- Joins the grips of a tow tractor's handlebar to its upright shaft and houses the switches.
- Datum: the shaft's axis and top end. Positions are behind it, toward the rider, and up.
- Shaft 25 mm, hollow for the wires, with an M6 cross thread 24 mm below its end.
- Two loop grips of 28 mm tube, legs drooping 15° outward. At 46 mm from the middle the rear legs lie 159 behind and 82 up, the front ones 30 behind and 23 up. Legs end 19 mm from the middle, each held by an M5 screw.
- Throttle shaft, 6 mm, crosswise: 168 behind, 111 up. Its sensor is 26 wide.
- Belly switch on the rear face: 201 behind, 83 up, M4 screws 48 apart.
- Horn button, 16 mm barrel: 106 behind, 117 up, tilted 24° forward.
- 250 N at a grip, 240 mm from the axis. 150 a year.

Four slanting legs, three switches and a wire duct in one rounded body call for a casting, and 150 a year calls for sand. A356 casts well and keeps the head light. One core, 20 mm wide for most of its length, forms the duct from shaft to switches.

What must fit is milled: the 25.15 mm shaft bore, 28.5 mm grip sockets, and a rear pocket 26.2 mm wide and 55 deep for the throttle sensor. A 26 mm pocket would leave the 26 mm sensor no play; this one leaves it 0.1 mm a side to slide in. The front legs leave where the body tapers, so bosses lengthen their sockets.

A 250 N push makes 60 N m about the shaft. Two M6 screws take it at 12.5 mm radius, 2.4 kN each. The walls under their heads are 9.4 mm thick, so the pressure in the aluminium is about 43 MPa. The grip screws go in from below, in deep counterbores where hands do not meet them.

The part in CadQuery (millimetres):

```python
"""Handlebar head. The handlebar's switch head.

x runs forward from the shaft's axis, y to the left, z up from the floor; the shaft's top end lies at z = 1100.
"""

import math
import cadquery as cq

SIDES = (-1, 1)  # right, left
CLEARANCE = {3: 3.4, 4: 4.5, 5: 5.5, 6: 6.6, 8: 9, 10: 11, 12: 13.5}  # ISO 273, medium
PITCH = {3: 0.5, 4: 0.7, 5: 0.8, 6: 1, 8: 1.25, 10: 1.5, 12: 1.75}
LEAD_IN = 0.5


def tan(degrees):
    return math.tan(math.radians(degrees))


def sin(degrees):
    return math.sin(math.radians(degrees))


def cos(degrees):
    return math.cos(math.radians(degrees))


TILLER_BEARING = (25, 47, 12)  # 6005
TILLER_SHAFT_Z = (880, 1100)
HEAD_ROWS = [((-201, 1244), (-201, 1149), 43, 3.0), ((-138, 1231), (-158, 1137), 46, 3.0), ((-73, 1202), (-108, 1118), 47, 3.0),
             ((-23, 1161), (-76, 1100), 45, 2.8), ((13, 1117), (-52, 1079), 40, 2.4), ((32, 1057), (-32, 1057), 32, 2.0)]
HEAD_REAR, HEAD_FOOT = HEAD_ROWS[0][0][0], HEAD_ROWS[-1][0][1]
HEAD_RIB = ((-32, 40, 1127), (-116, 40, 1172))  # runs back from the front grip boss
HEAD_BOLT_Z, HEAD_BOLT_Y, HEAD_BOLT_SINK = 1076, 22, 11.5
HEAD_BORE, HEAD_ROOM, HEAD_POCKET_R = TILLER_BEARING[0] + 0.15, 20, 5.5
BELLY_Z = 1183
BELLY_SCREWS_Y = (-24, 24)
GRIP_D = 28
GRIP_DROOP = 15
GRIP_BOSS_R = 23
GRIP_ROOTS = ((-159, 1182), (-30, 1123))
GRIP_ROOT_Y = 46
GRIP_END_Y = 19
GRIP_SCREW_AT = 11
GRIP_SOCKET, GRIP_SINK = (GRIP_D + 0.5, 50), (10, 60)  # diameter, and depth from outside the head
THROTTLE_AT = (-168, 1211)
THROTTLE_Y = (47, 67)
THROTTLE_SHAFT_D = 6
HEAD_POCKET = ((HEAD_REAR, -146), 13.1, (1166, 1226))  # x, half width, z; leaves the 26 wide throttle sensor 0.1 a side
HORN_KEY_AT = (-106, 1217)
HORN_KEY_TILT = 24
HORN_KEY_SEAT = (22, 6)
HORN_KEY = (16, 18)


def course(work, points):
    """A closed outline of lines and arcs through corners (u, v) or (u, v, radius); the first corner is sharp."""
    spots = [cq.Vector(p[0], p[1]) for p in points]
    work = work.moveTo(*points[0])
    for k in range(1, len(points)):
        spot = spots[k]
        if len(points[k]) == 2:
            work = work.lineTo(spot.x, spot.y)
            continue
        radius = points[k][2]
        back = (spots[k - 1] - spot).normalized()
        on = (spots[(k + 1) % len(spots)] - spot).normalized()
        half = math.acos(back.dot(on)) / 2
        reach = radius / math.tan(half)
        start, end = spot + back * reach, spot + on * reach
        middle = spot + (back + on).normalized() * (radius / math.sin(half) - radius)
        work = work.lineTo(start.x, start.y).threePointArc((middle.x, middle.y), (end.x, end.y))
    return work.close()


def turned(points, at=cq.Location()):
    """Revolves corners (radius, z) about z."""
    body = cq.Workplane("XZ").polyline(points).close().revolve(360, (0, 0, 0), (0, 1, 0))
    return cq.Workplane(obj=body.val().moved(at))


def aim(point, outward):
    """A place whose z looks outward: a screw's head, a unit's face."""
    return cq.Location(cq.Plane(cq.Vector(point), normal=cq.Vector(outward)))


def oval(top, bottom, half, fullness):
    """A section through two points (x, z), 2 x half wide in y. Fullness 2 is an ellipse, 4 nearly square."""
    top, bottom = cq.Vector(top[0], 0, top[1]), cq.Vector(bottom[0], 0, bottom[1])
    points = []
    for k in range(24):
        c, s = cos(15 * k + 180), sin(15 * k + 180)
        reach = (abs(c) ** fullness + abs(s) ** fullness) ** (-1 / fullness)
        points.append((top + bottom) * 0.5 + (top - bottom) * (0.5 * c * reach) + cq.Vector(0, half * s * reach, 0))
    return cq.Wire.assembleEdges([cq.Edge.makeSpline(points, periodic=True, parameters=list(range(25)))])


GRIP_WAY = cq.Vector(0, -cos(GRIP_DROOP), -sin(GRIP_DROOP))  # of the right grip's legs


def grip_point(root, y):
    return cq.Vector(root[0], -GRIP_ROOT_Y, root[1]) + GRIP_WAY * ((y - GRIP_ROOT_Y) / cos(GRIP_DROOP))


GRIP_BAR = grip_point(GRIP_ROOTS[1], 0) - grip_point(GRIP_ROOTS[0], 0)
GRIP_PLANE = cq.Plane(grip_point(GRIP_ROOTS[0], GRIP_END_Y), GRIP_WAY, GRIP_WAY.cross(GRIP_BAR))
GRIP_SKEW, GRIP_SPAN = GRIP_BAR.dot(GRIP_PLANE.xDir), GRIP_BAR.dot(GRIP_PLANE.yDir)
GRIP_HOLES = [(GRIP_SCREW_AT, 0), (GRIP_SKEW + GRIP_SCREW_AT, GRIP_SPAN)]
GRIP_SCREW_SEAT = GRIP_D / 2 + 7.5


def across(side, point):
    """A point or direction of the right side, on either side."""
    return cq.Vector(point.x, -side * point.y, point.z)


def grip_screws():
    return [aim(across(s, GRIP_PLANE.toWorldCoords((*hole, -GRIP_SCREW_SEAT))), across(s, GRIP_PLANE.zDir * -1)) for s in SIDES for hole in GRIP_HOLES]


def head_body():
    head = cq.Workplane(obj=cq.Solid.makeLoft([oval(*row) for row in HEAD_ROWS]))
    for s in SIDES:
        end, way = across(s, grip_point(GRIP_ROOTS[1], GRIP_ROOT_Y)), across(s, GRIP_WAY)
        foot = cq.Wire.makeCircle(GRIP_BOSS_R + 1, cq.Vector(GRIP_ROOTS[1][0], s * GRIP_END_Y, GRIP_ROOTS[1][1]), cq.Vector(0, s, 0))
        collar = cq.Wire.makeCircle(GRIP_BOSS_R, end, way)
        head = head.union(cq.Workplane(obj=cq.Solid.makeLoft([foot, collar], True)))
        head = head.union(turned([(0, 0), (GRIP_BOSS_R, 0), (GRIP_BOSS_R - 3, 9), (GRIP_BOSS_R - 6, 13), (0, 13)], aim(end, way)))
        root, tip = [cq.Vector(x, s * y, z) for x, y, z in HEAD_RIB]
        reach = (tip - root).Length
        head = head.union(turned([(0, 0), (17, 0), (11, reach - 10), (8, reach - 3), (3, reach), (0, reach)], aim(root, tip - root)))
    return head


def head_core(prints):
    """The wires' room, from the shaft to the switches"""
    rear, floor = HEAD_REAR - prints, TILLER_SHAFT_Z[1] + 3
    core = course(cq.Workplane("XZ"), [(rear, 1170), (-185, 1170, 20), (-150, 1148, 60), (-104, 1128, 60), (-62, floor, 20), (9, floor), (9, floor + 8, 10),
                                       (-26, 1152, 100), (-78, 1189, 100), (-146, 1220, 60), (rear, 1220)]).extrude(HEAD_ROOM / 2, both=True)
    foot = HEAD_FOOT - prints
    core = core.union(cq.Workplane("XY", origin=(0, 0, foot)).circle((HEAD_ROOM - 3) / 2).extrude(floor + 1 - foot))
    return core.union(turned([(0, 0), (21, 0), (33, 12), (33, 71), (18, 86), (0, 86)], aim((-134, 0, 1178), (cos(28), 0, -sin(28)))))


def grip_sockets():
    return [aim(across(s, grip_point(root, GRIP_END_Y)), across(s, GRIP_WAY)) for s in SIDES for root in GRIP_ROOTS]


HORN_SEAT = aim((HORN_KEY_AT[0], 0, HORN_KEY_AT[1]), (sin(HORN_KEY_TILT), 0, cos(HORN_KEY_TILT)))

head = head_body().cut(head_core(1))
for at in grip_sockets():
    head = head.cut(turned([(0, 0), (GRIP_SOCKET[0] / 2, 0), (GRIP_SOCKET[0] / 2, GRIP_SOCKET[1]), (0, GRIP_SOCKET[1])], at))
for at in grip_screws():
    head = head.cut(turned([(0, -9), (CLEARANCE[5] / 2, -9), (CLEARANCE[5] / 2, 0), (GRIP_SINK[0] / 2, 0), (GRIP_SINK[0] / 2, GRIP_SINK[1]), (0, GRIP_SINK[1])], at))

# the shaft's bore, with a lead-in
radius, top = HEAD_BORE / 2, TILLER_SHAFT_Z[1]
head = head.cut(turned([(0, HEAD_FOOT), (radius + LEAD_IN, HEAD_FOOT), (radius, HEAD_FOOT + LEAD_IN), (radius, top), (0, top)]))

head = head.cut(cq.Workplane("XZ", origin=(0, 0, HEAD_BOLT_Z)).circle(CLEARANCE[6] / 2).extrude(50, both=True))
for s in SIDES:
    head = head.cut(cq.Workplane("XZ", origin=(0, s * HEAD_BOLT_Y, HEAD_BOLT_Z)).circle(HEAD_BOLT_SINK / 2).extrude(-s * (50 - HEAD_BOLT_Y)))

xs, half, zs = HEAD_POCKET
pocket = (
    cq.Workplane("YZ", origin=(xs[0], 0, (zs[0] + zs[1]) / 2))
    .rect(2 * half, zs[1] - zs[0])
    .extrude(xs[1] - xs[0])
    .edges("|X")
    .fillet(HEAD_POCKET_R)
)
head = head.cut(pocket)
head = head.cut(cq.Workplane("XZ").center(*THROTTLE_AT).circle((THROTTLE_SHAFT_D + 0.4) / 2).extrude(THROTTLE_Y[0], both=True))

# M4 threads, 10 deep, in drilled holes that end in the drill's point
core = round(4 - PITCH[4], 1) / 2
for y in BELLY_SCREWS_Y:
    head = head.cut(turned([(0, 0), (2, 0), (2, -10), (core, -10), (core, -13), (0, -13 - core / tan(59))], aim((HEAD_REAR, y, BELLY_Z), (-1, 0, 0))))

(seat, sunk), (barrel, long) = HORN_KEY_SEAT, HORN_KEY
head = head.cut(turned([(0, -long), (barrel / 2, -long), (barrel / 2, 0), (seat / 2, 0), (seat / 2, sunk), (0, sunk)], HORN_SEAT))

result = head
```
